- Job: lets a floor robot's infrared sensors see out through its moving front bumper, and hides them from view.
- Datum: the robot's vertical centre axis; heights from the floor; angles from the nose.
- Bumper: outer radius 145 mm, wall 2 mm. Its opening will be cut to suit this part, with 0.1 mm play.
- Sensors: eyes at height 45 mm, 7 mm either side of radii at 21, 47 and 74.5 degrees to left and right; two receivers at the nose, 5.2 mm either side of centre. Each needs a clear view 6 mm high.
- Behind it: a fixed wall of radius 138.3 mm. The bumper moves back 3 mm toward it.
- Load: bumps by a 2.1 kg robot at 0.24 m/s.
- 60,000 a year.

One curved band serves all the eyes, so there is one opening to seal. I mould it in dark red PC that passes infrared and takes knocks. The outer face is 10 mm high and 1.1 mm thick, flush with the bumper at radius 145. Behind it a tongue 7.6 mm high fills the slot and gives the clear view. The step between them, 1.2 mm above and below, lies in a rebate, which takes a bump's push and gives the glue a ledge.

The tongue ends at radius 142.7. After 3 mm of travel it is still 1.4 mm from the fixed wall at the nose. The band ends 30 mm ahead of the centre axis, about 78 degrees round each side. That is only 1.3 mm past the axis of the outermost eye, so aim matters there. Since it stops short of 90 degrees, the arc opens to the rear and leaves a mould that parts fore and aft without side slides.

CAD program (build123d, mm):

```python
"""Bumper window."""

from functools import cache
from build123d import *

DRAFT = 0.6
BUMPER_R = 145
BUMPER_IN = 143
WINDOW_Z, WINDOW_H, WINDOW_END = 45, 10, -30


def outline(*points):
    """A closed outline through (x, y) or (x, y, corner radius)."""
    with BuildSketch() as sketch:
        Polygon(*[p[:2] for p in points], align=None)
        for x, y, radius in (p for p in points if len(p) > 2):
            fillet(sketch.vertices().sort_by_distance((x, y, 0))[0], radius)
    return sketch.sketch


def rect(x0, x1, y0, y1, radius=0):
    with BuildSketch() as sketch:
        with Locations(((x0 + x1) / 2, (y0 + y1) / 2)):
            RectangleRounded(x1 - x0, y1 - y0, radius) if radius else Rectangle(x1 - x0, y1 - y0)
    return sketch.sketch


def prism(sketch, z0, z1, draft=DRAFT, on=Plane.XY):
    """Solids that have the sketch's size at z0 and narrow toward z1."""
    solids = []
    for face in sketch.faces():
        solid = Solid.extrude(Pos(0, 0, z0) * face, (0, 0, z1 - z0))
        if draft:
            flanks = [f for f in solid.faces() if abs(f.normal_at().Z) < 0.5]
            solid = solid.draft(flanks, Plane((0, 0, z0), z_dir=(0, 0, z1 - z0)), draft)
        solids.append(on * solid)
    return Part() + solids


def turned(*profile, at=(0, 0)):
    """A solid of revolution about z, from (radius, z) or (radius, z, corner radius)."""
    with BuildPart() as part:
        revolve(Plane.XZ * outline(*profile), Axis.Z)
    return Pos(*at) * part.part


def window_band(play, inside, outside):
    """A tongue that fills the bumper's slot, behind a face that lies in a rebate."""
    face, tongue, rebate = WINDOW_H / 2 + play, WINDOW_H / 2 - 1.2 + play, BUMPER_R - 1.1 - play / 2
    half = [(inside + 0.06, tongue), (rebate, tongue + 0.05), (rebate, face), (outside - 0.06, face + 0.05)]
    profile = [(inside, 0), *half, (outside, 0), *[(r, -z) for r, z in half[::-1]]]
    return turned(*[(r, WINDOW_Z + z) for r, z in profile]) & prism(rect(-150, 150, -150, WINDOW_END + play), 0, 90, 0)


@cache
def make_bumper_window():
    with BuildPart() as part:
        add(window_band(0, BUMPER_IN - 0.3, BUMPER_R))
    return part.part


result = make_bumper_window()
```
